An air bellows on the back of a finger ends in a closed bead. This part ties the bead to a stiff shoe over the fingertip. 100,000 are needed a year.

Datum: top of the cloth, z up, x toward the wrist.

- Bead: 14 mm across, 5 mm long, centred at x -0.5, z 12, with both edges rounded to 2.3 mm. Behind it the bellows' neck is 10 mm across.
- Two ABS posts come up through the cloth at x -0.5, y ±4.5. They are 5.4 mm across at the cloth, narrow upward by 0.55° a side, and are 7 mm high. Their tops are hollowed to the bead's 7 mm radius, so that it lies on them.
- The last fold begins at x 4.
- The bead pushes forward with up to 21 N at each bend, and pulls back with 9 N at each straightening.
- The part goes on last, from above, and stays on for good.
- It is the foremost hard thing outside the cloth and must not catch on clothes. Keep within 22 mm of width.

The part must come down over a bead that is already in place, so it is an arch open below, 9 mm long and 21 mm high. I injection-mould it in ABS, which solvent-cements to the ABS posts.

One room takes both bead and posts. It is 5.5 mm long and 14.5 mm wide at the foot, which leaves 0.05 mm for cement round the posts. The front wall, 1.75 mm thick, takes the push.

For the pull, the rear wall has a slot for the neck, 5.05 mm in radius. The wall laps the 7 mm radius of the bead by about 2 mm, so the bead can't slip out backward.

Outer faces lean by 0.55° so that the part leaves a mould that opens upward. The slot's sides lean by 4°, because core and cavity shut off against each other there. The front edge is rounded to 1.5 mm against catching, the rear edge to half of that.

The part in FreeCAD (millimetres):

```python
"""Tip cap."""

import math
import FreeCAD as App
import Part
from FreeCAD import Vector

AXIS = 12  # bellows axis above the cloth
COLLAR_D, COLLAR_W = 18, 8
NECK_D = 10
SEAT_D = NECK_D + 0.1
CAP_L, CAP_EDGE = 9, 1.5
SHUT_OFF = 4  # degrees, where core and cavity meet round the tip cap's slot
POST_D = 5.4
POST_Y = 4.5
SLEEVE_DRAFT = 0.55
CEMENT = 0.05
CAP_X = (COLLAR_W - CAP_L) / 2  # the middle of tip cap, bead and posts


def hood(radius, length, lean=SLEEVE_DRAFT, flare=SLEEVE_DRAFT):
    """An arch of that radius about the bellows' axis, that long on the cloth. Its ends lean in and its sides flare out, for a mould that opens upward."""
    lean, flare = math.radians(lean), math.radians(flare)
    y, z = radius * math.cos(flare), AXIS + radius * math.sin(flare)
    foot = y + z * math.tan(flare)
    left, right = Vector(-length, -y, z), Vector(-length, y, z)
    sides = Part.makePolygon([left, Vector(-length, -foot, 0), Vector(-length, foot, 0), right])
    arch = Part.Arc(right, Vector(-length, 0, AXIS + radius), left).toShape()
    part = Part.Face(Part.Wire(sides.Edges + [arch])).extrude(Vector(2 * length, 0, 0))

    low, high = -1, AXIS + radius + 1
    x_low = length / 2 - low * math.tan(lean)
    x_high = length / 2 - high * math.tan(lean)
    width = foot + 1
    ends = Part.makePolygon([
        Vector(-x_low, -width, low),
        Vector(x_low, -width, low),
        Vector(x_high, -width, high),
        Vector(-x_high, -width, high),
        Vector(-x_low, -width, low),
    ])
    return part.common(Part.Face(ends).extrude(Vector(0, 2 * width, 0))).Solids[0]


def arch_edges(part, end):
    face = sorted(part.Faces, key=lambda f: f.CenterOfMass.x)[end]
    return [e for e in face.Edges if e.CenterOfMass.z > 1]


def cap_hollows():
    """The room for the bead and the shoe's posts, and the slot for the neck in the wall behind it."""
    room = hood(POST_Y + POST_D / 2 + CEMENT - AXIS * math.tan(math.radians(SLEEVE_DRAFT)), POST_D + 2 * CEMENT)
    room = room.makeFillet(POST_D / 2 - 0.2, arch_edges(room, 0) + arch_edges(room, -1))
    slot = hood(SEAT_D / 2, CAP_L, SHUT_OFF, SHUT_OFF)
    return [room.translated(Vector(CAP_X, 0, 0)), slot.translated(Vector(COLLAR_W / 2 - 1, 0, 0))]


def make_tip_cap():
    """The bead pushes on the front wall, and under suction pulls on the rear wall, which laps it by 2 mm."""
    cap = hood(COLLAR_D / 2, CAP_L).translated(Vector(CAP_X, 0, 0))
    cap = cap.makeFillet(CAP_EDGE, arch_edges(cap, 0))
    cap = cap.makeFillet(CAP_EDGE / 2, arch_edges(cap, -1))
    for hollow in cap_hollows():
        cap = cap.cut(hollow)
    return cap.removeSplitter()


result = make_tip_cap()
Part.show(result)
```
